Job: the upright land behind each side of a control cabinet's front door, on a welding cart used in dusty shops. The door's seal closes on it, and on one side the lock's cam pulls against its back.

Datums are the outside of the cabinet's side wall and the cabinet's front face. The folded jamb ends in a lip whose edge lies 16 mm behind the front, from 38 to 40 mm in from the wall. The seal presses in that same plane, between 64 and 76 mm. The cam reaches in to 66 mm, and its depth will be set to suit your part. Deck and cabinet top are 506 mm apart.

A 560 mm wide switchgear panel must pass between the two lands in the 750 mm cabinet, so stay within 85 mm of the wall. Someone will haul on the locked door with 300 N. Yearly need: 400.

The land has to be flat, weldable and stiff at its free edge. S235 flat bar, 40 × 4 mm, sawn to 506 mm, needs no other work before it is welded in and coated.

The bar starts at 38 mm, where it backs the jamb's lip, and ends at 78 mm, 2 mm past the seal. The opening between the two bars is 750 − 2 × 78 = 594 mm, which passes the panel with 17 mm a side.

The locked door sets the thickness. The cam bears at about 72 mm, 32 mm from the weld at the lip. If 60 mm of the bar's height shares the load, the stress is 300 × 32 / (60 × 4² / 6) = 60 MPa. A 2 mm strip would see 240 MPa and yield.

CAD program (build123d, mm):

```python
"""Rebate post. The origin is the middle of its lower end, 58 mm in from the side wall's outside and 18 mm behind the cabinet's front; x runs to the front, z up."""

from build123d import *

CAB_H = 510
TOP_T = 4
REBATE_T = 4
REBATE_POST = (40, CAB_H - TOP_T)


def prism(points, plane, length, mode=Mode.ADD, r=0):
    """Extrudes a polygon along the normal of its plane."""
    with BuildSketch(plane) as section:
        Polygon(*points, align=None)
        if r:
            fillet(section.vertices(), r)
    extrude(section.sketch, length, dir=plane.z_dir, mode=mode)


def block(xs, ys, zs, mode=Mode.ADD, r=0):
    prism([(xs[0], ys[0]), (xs[1], ys[0]), (xs[1], ys[1]), (xs[0], ys[1])], Plane.XY.offset(zs[0]), zs[1] - zs[0], mode, r)


def about(size, centre=0):
    return centre - size / 2, centre + size / 2


def make_rebate_bar(width, length):
    with BuildPart() as bar:
        block(about(REBATE_T), about(width), (0, length))
    return bar.part


result = make_rebate_bar(*REBATE_POST)
```
